One wall of a six-sided control cabinet carries the operator's panel. Datum is the middle of its bottom edge, which stands 280 mm from the cabinet's centre.

The lid's underside is 224.5 mm up, and its edge on this side is 177 mm from the centre; the wall must support it. The neighbouring walls stand at 60 degrees on both sides, 312 mm from the centre, and lean inward by 32 degrees from 88 mm up, to lips that run 32 mm inward under the lid.

The panel, 310 × 124 mm, is glued on flat and must face a standing person. From its middle, right and up, it has 22 mm control units at (30, 20), (82, 20), (30, −34) and (82, −34), up to 42 mm deep behind. The panel's 4 mm holes, as on its drawing, must pass through the wall. No load but hands. One per machine, 50 a year.

The wall starts 280 mm out and must end near 178 mm, under the lid's edge. A slope between the two serves the panel as well. An upright of 145 mm, then a lean of 52 degrees from upright, gives a flat face 126 mm high and 313 mm wide, so the 310 × 124 mm panel fits with about 1 mm to spare all round. It faces up at a standing person.

The wall is laser cut from 1.5 mm steel sheet and bent twice, which needs no tooling at 50 a year. At the top, a lip turns 16 mm inward and carries the lid. Towards its free edge the lip narrows by 35 mm at each end, to clear the neighbours' lips.

The side edges follow the neighbours' upright and lean. They stop a few tenths of a millimetre short of the inner corner, and the open outer corner takes the weld.

The four 22.3 mm holes and all 4 mm holes repeat the panel's pattern.

CAD program (CadQuery, mm):

```python
"""Panel wall. The origin is on the cabinet's axis, 18 mm below the wall's bottom edge; x points out through the wall, z up. So the brief's datum is at (280, 0, 18)."""

import math
import cadquery as cq

BASE_T = 15
FLOOR_T = 3
FLOOR_Z = BASE_T + FLOOR_T
SHEET_T = 1.5
BEND_R = 1.5
SEAM = 0.15
LID_Z = 242.5
LONG_WALL = (280, 163, 52, 16)  # distance from the middle, knee height, lean, lip under the lid
SHORT_WALL = (312, 106, 32, 32)
BUTTON_HOLE = 22.3
START_AT, STOP_AT, DATA_AT, KEY_AT = (30, 20), (82, 20), (30, -34), (82, -34)  # from the panel's middle
PANEL_VENT_D, PANEL_VENT_X, PANEL_VENT_PITCH, PANEL_VENT_ROWS = 4, 139, 8.5, (12, 8, 6, 2)  # a field at each end of the panel, its columns from the outside in
PANEL_PORTS = [*[(x, y) for x in (-90, -6) for y in (-9, 9)], (-24, -21)]  # five single holes, as wide as the vents
SIN60 = math.sin(math.radians(60))


def inner_r(wall, z):
    r, knee, lean, lip = wall
    return min(r - SHEET_T, r - SHEET_T / math.cos(math.radians(lean)) - (z - knee) * math.tan(math.radians(lean)))


def inner_knee(wall):
    return wall[1] - SHEET_T * math.tan(math.radians(wall[2] / 2))


def folds(wall):
    """A wall's upright, slope and lip: the plane of its inner face, [(height in it, half width)], and the bend that follows."""
    other = SHORT_WALL if wall == LONG_WALL else LONG_WALL
    half = lambda z: (inner_r(other, z) - inner_r(wall, z) / 2) / SIN60 - SEAM
    lean, lip, top = wall[2], wall[3], LID_Z - SHEET_T
    corners = [cq.Vector(inner_r(wall, z), 0, z) for z in (FLOOR_Z, inner_knee(wall), top)]
    corners.append(corners[-1] - cq.Vector(lip, 0, 0))
    bends = [0, lean, 90 - lean, 0]
    ways = [(b - a).normalized() for a, b in zip(corners, corners[1:])]
    backs = [BEND_R * math.tan(math.radians(a / 2)) for a in bends]
    ends = [(corners[k] + ways[k] * backs[k], corners[k + 1] - ways[k] * backs[k + 1]) for k in range(3)]
    widths = [half(FLOOR_Z), *(min(half(ends[k][1].z), half(ends[k + 1][0].z)) - SEAM for k in range(2))]
    widths.append(widths[-1] - (2.2 * lip if wall == LONG_WALL else 0))
    out = []
    for k, (a, b) in enumerate(ends):
        kink = [((inner_knee(other) - a.z) / ways[k].z, half(inner_knee(other)))] if a.z < inner_knee(other) < b.z else []
        plane = cq.Plane(a, (0, 1, 0), cq.Vector(0, 1, 0).cross(ways[k]))
        out.append((plane, [(0, widths[k]), *kink, ((b - a).Length, widths[k + 1])], bends[k + 1]))
    return out


BUTTONS = [START_AT, STOP_AT, KEY_AT, DATA_AT]
PANEL_VENTS = [(side * (PANEL_VENT_X - column * PANEL_VENT_PITCH), (row - (rows - 1) / 2) * PANEL_VENT_PITCH) for side in (-1, 1) for column, rows in enumerate(PANEL_VENT_ROWS) for row in range(rows)]
wall = folds(LONG_WALL)

part = cq.Workplane()
for plane, stations, bend in wall:
    outline = [(w, y) for y, w in stations] + [(-w, y) for y, w in stations[::-1]]
    part = part.union(cq.Workplane(plane).polyline(outline).close().extrude(SHEET_T))
    if bend:
        length, half = stations[-1]
        end = cq.Plane(plane.toWorldCoords((0, length, SHEET_T / 2)), plane.xDir, plane.yDir)
        axis_y = BEND_R + SHEET_T / 2
        part = part.union(cq.Workplane(end).rect(2 * half, SHEET_T).revolve(bend, (0, axis_y), (-1, axis_y)))

# the panel's holes, from the middle of the slope
plane, stations, bend = wall[1]
panel = cq.Workplane(plane).center(0, stations[-1][0] / 2)
part = part.cut(panel.pushPoints(BUTTONS).circle(BUTTON_HOLE / 2).extrude(SHEET_T))
part = part.cut(panel.pushPoints(PANEL_VENTS + PANEL_PORTS).circle(PANEL_VENT_D / 2).extrude(SHEET_T))

result = part
```
